- Job: carries the pedestal of a die-casting spray arm and joins it to the machine's adapter.
- Datum: middle of the plate's front edge, x rearward, y across.
- Below: a flat adapter pad, 600 × 400 mm. Four M16 bolts come up into it from below at x 195 and 300, y ±75.
- Above: the pedestal's foot, x 105 to 382 and 224 wide over its walls. It has 11 mm holes at x 140 and 258, y ±78; M10 threads at x 345, y ±78; and 8 mm reamed holes at x 160 and 330, y 0.
- An M8 earth screw must be reachable from the near edge.
- Load: up to 4 kN m of fore-and-aft tipping when the arm hits its stops.
- Wet with release agent. 200 a year.

The tipping moment settles the bolts first. Over the 105 mm pitch, each M16 sees 4,000 / (2 × 0.105) = 19 kN, which is modest for the size.

The plate is S235, 20 mm thick, so the M16 threads are 1.25 diameters long and the M10 threads two. No nuts are needed where nobody could hold them. At 545 × 340 mm it stays inside the pad, with 10 mm corner radii.

It is laser-cut, then drilled, tapped and reamed in a jig. The two screws that rise into the foot are countersunk from below, so that their heads stay off the adapter and the plate lies flat. Two 8 mm dowels are pressed in on the centre line, 170 mm apart; they locate the pedestal and leave the screws only to clamp. The earth thread enters the near edge at mid-thickness, 14 mm deep.

The model, in build123d:

```python
"""Base plate."""

from build123d import *

SIDES = (-1, 1)
M4, M5, M6, M8, M10, M12, M16 = (4, 0.7), (5, 0.8), (6, 1), (8, 1.25), (10, 1.5), (12, 1.75), (16, 2)
M8F, M10F, M12F, M20F, M26F, M33F = (8, 1), (10, 1), (12, 1), (20, 1.5), (26, 1.5), (33, 1.5)
G1_8, G1_4, G3_8, G1_2, G1 = (9.728, 0.907), (13.157, 1.337), (16.662, 1.337), (20.955, 1.814), (33.249, 2.309)
TAP_DRILL = {M4: 3.3, M5: 4.2, M6: 5, M8: 6.8, M10: 8.5, M12: 10.2, M16: 14, M8F: 7, M10F: 9, M12F: 11, M20F: 18.5, M26F: 24.5,
             M33F: 31.5, G1_8: 8.8, G1_4: 11.8, G3_8: 15.5, G1_2: 19, G1: 31}
CLEAR = {M4: 4.5, M5: 5.5, M6: 6.6, M8: 9, M10: 11, M12: 13.5}
PRESS = 0.02
BASE_L, BASE_W, BASE_T, BASE_R = 545, 340, 20, 10
MOUNTS = [(x, side * 75) for x in (195, 300) for side in SIDES]  # M16, bolted from below through the slots of the platen's adapter
EARTH_X, EARTH_TAP = 22, 14
FOOT_BOLTS = [(x, side * 78) for x in (140, 258) for side in SIDES]
BASE_SCREWS, BASE_SINK = [(345, side * 78) for side in SIDES], 23  # ISO 10642 M10, driven from below
FOOT_DOWELS = [(160, 0), (330, 0)]
DOWEL_D = 8
MAX_Z = (Align.CENTER, Align.CENTER, Align.MAX)
NY = (0, -1, 0)
NZ = (0, 0, -1)


def frame(origin, z, x=None):
    return Location(Plane(origin=origin, z_dir=z, x_dir=x))


def bore(*steps):
    """Flat-bottomed steps (diameter, depth), down from each current location."""
    for d, depth in steps:
        Cylinder(d / 2, depth, align=MAX_Z, mode=Mode.SUBTRACT)


def drill_depth(thread, depth):
    return depth + round(2.5 * thread[1])


def tapped(thread, depth):
    bore((thread[0], depth), (TAP_DRILL[thread], drill_depth(thread, depth)))


with BuildPart() as base:
    with BuildSketch():
        RectangleRounded(BASE_L, BASE_W, BASE_R, align=(Align.MIN, Align.CENTER))
    extrude(amount=BASE_T)
    with Locations(*MOUNTS):
        Hole(M16[0] / 2)
    with Locations(*FOOT_BOLTS):
        Hole(M10[0] / 2)
    with Locations(*[frame((*p, 0), NZ) for p in BASE_SCREWS]):
        CounterSinkHole(CLEAR[M10] / 2, BASE_SINK / 2, counter_sink_angle=90)
    with Locations(*FOOT_DOWELS):
        Hole((DOWEL_D - PRESS) / 2)
    with Locations(frame((EARTH_X, -BASE_W / 2, BASE_T / 2), NY)):
        tapped(M8, EARTH_TAP)

result = base.part
```
